Knocks against laboratory equipment land on the point of the shoulder. Design a cap that softens them and rides on the upper arm of a washable jacket. It must contain no metal.

Positions run from the shoulder's centre, along the arm. Under the cap lies a cloth sleeve, 103 mm across, which closes in a dome 60 mm above the centre. The cap can be held only to the sleeve's outer half, between 38 and 48 mm below the centre; an arm guard starts at 48 mm. The arm rises 90° sideways and the cloth on the neck side then folds, so keep everything inward of the centre clear.

One cap has to fit either shoulder. Quantity: ten a year.

A stiff dome that stands off the arm spreads a knock before it reaches the shoulder. This one is 127 mm across and rises 64 mm above the shoulder's centre with a 2 mm wall, which leaves 10 mm of air at the sides and, with the crown settled on its edge, 1.5 mm over the top. It is cut off 10 mm outside the shoulder's centre, so it is open toward the neck and leaves the cloth there alone while the arm hangs.

The dome turns with the arm, so at 90° a crown in one piece with it would reach 63 mm inward of the centre, into the folded cloth and the top of the shoulder. It is therefore parted 4 mm below the centre, and a 25 mm cloth tape, stitched through four holes across the middle of the outer face, hinges the crown to the lower piece. At 90° the lower piece ends level with the centre, and the shoulder lifts the crown. Folded back square, the crown still reaches 50 mm inward, but its edge stands 64 mm above the arm's axis, 12 mm over the sleeve, and the cloth can fold beneath it.

A knock from above presses the edges together. One from the side would push the crown in past the lower piece, since a tape doesn't hold against that. So a 2 mm lip on the lower piece stands 4 mm up behind the crown's edge, and leaves 7 mm of air to the sleeve. The cap is sintered in one, with a 0.5 mm slit under the crown. Two bridges, 2 mm wide and 1 mm thick, cross the slit beside the tape and hold the crown in place while the tape is stitched on. Then they must be cut away with a thin blade, or the crown can't lift.

A rolled rim stiffens the lower edge. From there a 2 mm floor leads in to a hem, 1.2 mm thick and 7 mm high, that lies on the sleeve from 40 to 47 mm below the centre. Eleven 2 mm holes at 12 mm pitch take hand stitching, so there is no metal to wash.

Ten a year wouldn't pay for a mould, so it is laser-sintered in PA12. A shallow triangular field, raised 1 mm, marks the outer face. The cap is symmetric fore and aft and fits both sides.

CAD program (OpenSCAD, mm):

```openscad
// Shoulder cap: a dome with a rolled rim, open toward the neck. Its hem is stitched to the sleeve.
// The crown is a piece of its own, hinged by a cloth tape that isn't drawn, so that the shoulder can lift it as the arm is raised.
// The origin is the shoulder's centre; X points forward, Y up the arm and Z outward.

$fn = 96;

SLEEVE_R = 51.5;
GUARD_T = 2;
CAP_R = 63.5;
CAP_H = 64;
CAP_RIM = -40;
CAP_INSIDE = 10;
CAP_FACET = [44, -32, 26, 1];  // the raised field on its outer side: half width, foot, peak, rise
CAP_LIP = 4;  // the lip behind the crown's edge ends level with the shoulder's centre
CAP_PLAY = 0.5;  // the slit under the crown
TAPE_ROWS = [-14, 6];  // heights of the stitch holes for the 25 mm tape
BRIDGE_D = 2;
BRIDGES = [-45, 45];  // they hold the crown until the tape is on, and are then cut away; degrees from the outer side
HEM_W = 7;
HEM_T = 1.2;
STITCH_D = 2;
STITCH_PITCH = 12;  // the cap is stitched on by hand, through holes in a thin hem

half = CAP_FACET[0];
foot = CAP_FACET[1];
peak = CAP_FACET[2];
rise = CAP_FACET[3];
lip = CAP_R - GUARD_T - 2 * CAP_PLAY;  // its outer radius; the crown's wall leans in toward it
eps = 0.01;
CURVE_STEPS = 14;  // per span of the dome's curve

function unit(v) = v / norm(v);
function size(v) = abs(v.x) + abs(v.y);

// A point of the cubic from p to q with end slopes m and n, over a span of length d.
function cubic(p, q, m, n, d, u) =
    (1 + 2 * u) * pow(1 - u, 2) * p + u * pow(1 - u, 2) * d * m
    + u * u * (3 - 2 * u) * q - u * u * (1 - u) * d * n;

// A smooth curve through four points, which starts level and ends straight down.
function crown(p) =
    let (
        d = [for (i = [0:2]) norm(p[i + 1] - p[i])],
        s = [for (i = [0:2]) (p[i + 1] - p[i]) / d[i]],
        // the parabola through the first three points sets how strongly both ends pull
        bend = (s[1] - s[0]) / (d[0] + d[1]),
        first = [1, 0] * size(s[0] - bend * d[0]),
        last = [0, -1] * size(s[0] + bend * (d[0] + 2 * d[1] + 2 * d[2])),
        // the slopes at the inner points keep the curvature continuous
        a = 2 * (d[0] + d[1]),
        b = 2 * (d[1] + d[2]),
        e = 3 * (d[1] * s[0] + d[0] * s[1]) - d[1] * first,
        f = 3 * (d[2] * s[1] + d[1] * s[2]) - d[1] * last,
        det = a * b - d[0] * d[2],
        m = [first, (b * e - d[0] * f) / det, (a * f - d[2] * e) / det, last]
    )
    concat(
        [for (i = [0:2], k = [0:CURVE_STEPS - 1])
            cubic(p[i], p[i + 1], m[i], m[i + 1], d[i], k / CURVE_STEPS)],
        [p[3]]
    );

// Half the section of a dome about the arm's axis, from its crown down to the rim.
module dome(radius, height, rim) {
    polygon(concat(
        crown([[0, height], [0.62 * radius, 0.83 * height], [0.93 * radius, 0.36 * height], [radius, -12]]),
        [[radius, rim], [0, rim]]
    ));
}

// Turns a section about the arm's axis, on the outer side only.
module turn() {
    rotate([-90, 180, 0])
        rotate_extrude(angle = 180, $fn = 180)
            children();
}

// A convex outline with corners [x, y, radius].
module rounded(corners) {
    n = len(corners);
    hull()
        for (i = [0:n - 1]) {
            c = [corners[i].x, corners[i].y];
            before = corners[(i + n - 1) % n];
            after = corners[(i + 1) % n];
            a = unit([before.x, before.y] - c);
            b = unit([after.x, after.y] - c);
            r = corners[i][2];
            translate(c + (a + b) * r / abs(a.x * b.y - a.y * b.x))
                circle(r);
        }
}

module facet() {
    intersection() {
        linear_extrude(2 * CAP_R)
            rounded([[-half, foot, 3], [half, foot, 3], [0, peak, 8]]);
        turn()
            difference() {
                dome(CAP_R + rise, CAP_H + rise, CAP_RIM);
                dome(CAP_R - GUARD_T / 2, CAP_H - GUARD_T / 2, CAP_RIM);
            }
    }
}

module shell_section() {
    difference() {
        union() {
            dome(CAP_R, CAP_H, CAP_RIM);
            translate([CAP_R - 1, CAP_RIM + 2.5])
                circle(2, $fn = 48);
        }
        dome(CAP_R - GUARD_T, CAP_H - GUARD_T, CAP_RIM + GUARD_T);
        translate([0, CAP_RIM - HEM_W])
            square([SLEEVE_R, 2 * HEM_W]);
    }
    // the hem
    translate([SLEEVE_R, CAP_RIM - HEM_W])
        square([HEM_T, HEM_W + eps]);
    // the lip's root in the wall
    translate([lip - GUARD_T, -2 * CAP_LIP])
        square([CAP_R - GUARD_T / 2 - (lip - GUARD_T), CAP_LIP]);
    translate([lip - GUARD_T, -CAP_LIP - eps])
        square([GUARD_T, CAP_LIP + eps]);
}

difference() {
    union() {
        facet();
        turn() shell_section();
    }

    // open toward the neck
    translate([-2 * CAP_R, -2 * CAP_R, -1])
        cube([4 * CAP_R, 4 * CAP_R, CAP_INSIDE + 1]);

    // stitch holes in the hem
    for (k = [-5:5])
        rotate([0, k * STITCH_PITCH / SLEEVE_R * 180 / PI, 0])
            translate([0, CAP_RIM - HEM_W / 2, SLEEVE_R - HEM_T])
                cylinder(d = STITCH_D, h = 3 * HEM_T, $fn = 32);

    // stitch holes for the tape
    for (y = TAPE_ROWS, x = [-STITCH_PITCH / 2, STITCH_PITCH / 2])
        translate([x, y, CAP_R + 2 * rise - 4 * GUARD_T])
            cylinder(d = STITCH_D, h = 4 * GUARD_T, $fn = 32);

    // parts the crown from the lower piece, but for the bridges
    turn()
        translate([lip + CAP_PLAY, -CAP_LIP])
            square([CAP_R, CAP_PLAY]);
}

for (a = BRIDGES)
    rotate([0, a, 0])
        translate([0, CAP_PLAY / 2 - CAP_LIP, CAP_R - GUARD_T / 2])
            cylinder(d = BRIDGE_D, h = GUARD_T / 2, center = true, $fn = 32);
```
